This wall closes the left side of a small electric oven's chamber, carries one side of the wire rack and holds the ends of two heaters. Datum: the chamber-side face, the back panel's inside and the top of the base; mm.

- Joins the base below, and the roof's flange at heights 164–174.
- Front frame: leans back 10°, its rear face 210.6 from the back at height 49.8. Joined by 3.2 rivets 3.5 into the chamber, at heights 49.8 and 128.8.
- Heater necks, 12 square: 106 from the back, heights 22.8 and 149.8.
- Shield tabs, 10 × 0.6, on that line at 33.1, 139.5 and 160.1.
- Rack side wire, 3.5 thick: centre 3.5 from the face, 63.7 up, 15 N, 1.75 side play. It must not tip when half out. A second level lies 16.5 higher.
- The cover's rear flange hangs down to height 163.
- Outside, 23 is free.
- Air at 230 °C; 300,000 a year.

The rack decides the shape. Three ribs, 16.5 mm apart, are pressed 6.5 mm into the chamber: the lowest carries the side wire, and the middle one holds it down when the rack is half out, and serves as the second level. There the top rib holds the rack down: without it the 207 mm long rack, half out, has its centre about 20 mm in front of the middle rib's end, and tips with its hot dish. The top rib reaches from 23 to 155 mm from the back, so that the rack, half out, still lies some 50 mm under it; further forward the wall opposite has its slots for the thermostat. That wall's designer is asked for the same rib, as the rack must be held on both sides. If the rack shifts by its 1.75 mm, the wire's centre is 5.25 mm from the wall, still over the rib.

The wall is 0.6 mm aluminised DX51D, blanked, pressed, then trimmed and pierced, so that the holes stay true. The ribs' sides slope 20° to let the sheet draw. Two slanting beads lie lower down.

An 11 mm flange turns outward at the back, cut away at the top for the cover. A similar foot, 130 mm long, stands on the base for spot welds. At the front two small tabs turn inward at the frame's lean, with 3.3 mm holes for the rivets. The heater holes are 12.4 mm square, which leaves the ceramic necks 0.4 mm of play.

The part in CadQuery (millimetres):

```python
"""Left wall.

x runs right from the oven's left side, y back from its front, z up from the table it stands on.
The brief's datum lies at x = 26, y = 230, z = 31.2.
"""

import math
import cadquery as cq

WIDTH, DEPTH, BOTTOM, TOP = 390, 230, 30, 208
T, BEND = 0.6, 1  # body sheet and its inside bend radius
TOP_FLANGE = 14
RIVET_HOLE = 3.3
MID_X = 163
CHAMBER_W = 274
LEFT = MID_X - CHAMBER_W / 2
WALL_Z = (33, 205)
WALL_FLANGE, WALL_FOOT = 11, (50, 180)  # the walls stand on a flange between these y
LUG_X = 133.5
LUG_Z = (81, 160)
LUG_R = 3.8
RIB_Y, RIB_Z, RIB_L, RIB_W, RIB_H, RIB_SLOPE = 125, (87.5, 104), 164, 8, 6.5, 20
TOP_RIB_Y, TOP_RIB_Z, TOP_RIB_L = 141, 120.5, 132  # holds the rack down on its second level
HEATER_Y = 124
HEATER_Z = (54, 181)
CAP_NECK = 12
GUARD_GAP = 10
GUARD_TAB = 10
CAP_PLAY = 0.4
PIVOT_Y = 6
PIVOT_Z = 35.5
LEAN = 10
SEAT = 4.7


def on_seat(x, z):
    """A place on the door's seat, with z pointing out of it."""
    lean = math.radians(LEAN)
    y = PIVOT_Y + (z - PIVOT_Z) * math.tan(lean) + SEAT / math.cos(lean)
    return cq.Plane(origin=(x, y, z), xDir=(1, 0, 0), normal=(0, -math.cos(lean), math.sin(lean)))


DOOR = cq.Location(cq.Vector(MID_X, PIVOT_Y, PIVOT_Z), cq.Vector(1, 0, 0), -LEAN)
FRAME_RIVETS = [on_seat(MID_X - LUG_X, z) for z in LUG_Z]


def box(x0, x1, y0, y1, z0, z1):
    return cq.Workplane("XY", origin=(x0, y0, z0)).box(x1 - x0, y1 - y0, z1 - z0, centered=False)


def mound(y, z, angle, length, width, height, corner, slope, r, d=0):
    """A drawn shape on the wall, by the sizes of its top; d gives the same shape a sheet's thickness further out."""
    grow = 2 * d * math.tan(math.radians(45 - slope / 2)) + 2 * (height + 1) * math.tan(math.radians(slope))
    turn = math.radians(angle)
    side = cq.Plane(origin=(LEFT - T + d - 1, y, z), xDir=(0, math.cos(turn), math.sin(turn)), normal=(1, 0, 0))
    base = cq.Sketch().rect(length + grow, width + grow).vertices().fillet(corner + grow / 2)
    return (
        cq.Workplane(side)
        .placeSketch(base)
        .extrude(height + 1, taper=slope)
        .faces(">X")
        .edges()
        .fillet(r + d)
    )


def wall_form(d):
    """What lies outside the left wall, to d inside its outer face."""
    face = LEFT - T + d
    form = (
        box(0, face, -20, DEPTH - T + d, BOTTOM + 3 * T - d, 220)
        .faces(">X")
        .edges(">Y or <Z")
        .fillet(BEND + d)
    )

    # the leaning seat of the door's frame, and the bend beside it
    seat = box(-200, 0, -80, SEAT + T + d, -50, 220).val().moved(DOOR)
    form = form.union(box(0, LEFT + 14, -20, DEPTH, 50, 220).intersect(cq.Workplane(obj=seat)))
    bend = cq.selectors.BoxSelector((face - 1, 10, 100), (face + 1, 60, 170))
    form = form.edges(bend).fillet(BEND + T - d)

    # ribs and beads
    for z in RIB_Z:
        form = form.union(mound(RIB_Y, z, 0, RIB_L, RIB_W, RIB_H, 3, RIB_SLOPE, 1.5, d))
    form = form.union(mound(TOP_RIB_Y, TOP_RIB_Z, 0, TOP_RIB_L, RIB_W, RIB_H, 3, RIB_SLOPE, 1.5, d))
    for s in (-1, 1):
        form = form.union(mound(HEATER_Y + s * 42, 59, s * 60, 22, 4, 2.5, 1.8, 45, 1, d))
    roots = cq.selectors.BoxSelector((face - 0.1, 35, 40), (face + 0.1, 215, 135), boundingbox=True)
    return form.edges(roots).fillet(1.2 + T - d)


def wall_windows(cap):
    """Holes that take cap of the heaters' ends, and slots for the tabs of the guards and the reflector."""
    windows = (
        cq.Workplane("YZ")
        .pushPoints([(HEATER_Y, z) for z in HEATER_Z])
        .rect(cap + CAP_PLAY, cap + CAP_PLAY)
        .extrude(LEFT + 1)
        .edges("|X")
        .fillet(1)
    )
    slots = [
        (HEATER_Y, z + s * (GUARD_GAP + T / 2))
        for z, sides in zip(HEATER_Z, ((1,), (-1, 1)))
        for s in sides
    ]
    return windows.union(
        cq.Workplane("YZ").pushPoints(slots).rect(GUARD_TAB + 0.4, T + 0.4).extrude(LEFT + 1)
    )


def rivet_tab(place):
    root = (
        cq.Workplane(place)  # wide at its root
        .polyline([(-6, -10), (2.7, -2.6), (2.7, 2.6), (-6, 10)])
        .close()
        .extrude(5, both=True)
    )
    return cq.Workplane(place).circle(LUG_R).extrude(5, both=True).union(root)


def make_left_wall():
    edge = SEAT + 2 * T + BEND
    wall = wall_form(T).cut(wall_form(0))
    wall = wall.intersect(
        box(LEFT - WALL_FLANGE, LEFT + 8, 0, DEPTH + 1, *WALL_Z).union(
            box(LEFT - WALL_FLANGE, LEFT + 8, *WALL_FOOT, BOTTOM, WALL_Z[1])
        )
    )
    wall = wall.cut(box(0, WIDTH, DEPTH - 3, DEPTH + 1, TOP - TOP_FLANGE - 1, TOP))  # room for the cover's rear flange

    opening = cq.Workplane(obj=box(-200, 0, -20, edge, -20, 200).val().moved(DOOR))
    for place in FRAME_RIVETS:
        opening = opening.cut(rivet_tab(place))
    wall = wall.cut(opening)  # leaves two rivet tabs behind the frame

    wall = wall.cut(wall_windows(CAP_NECK))
    for place in FRAME_RIVETS:
        wall = wall.cut(cq.Workplane(place).circle(RIVET_HOLE / 2).extrude(2.5, both=True))
    return wall


result = make_left_wall()
```
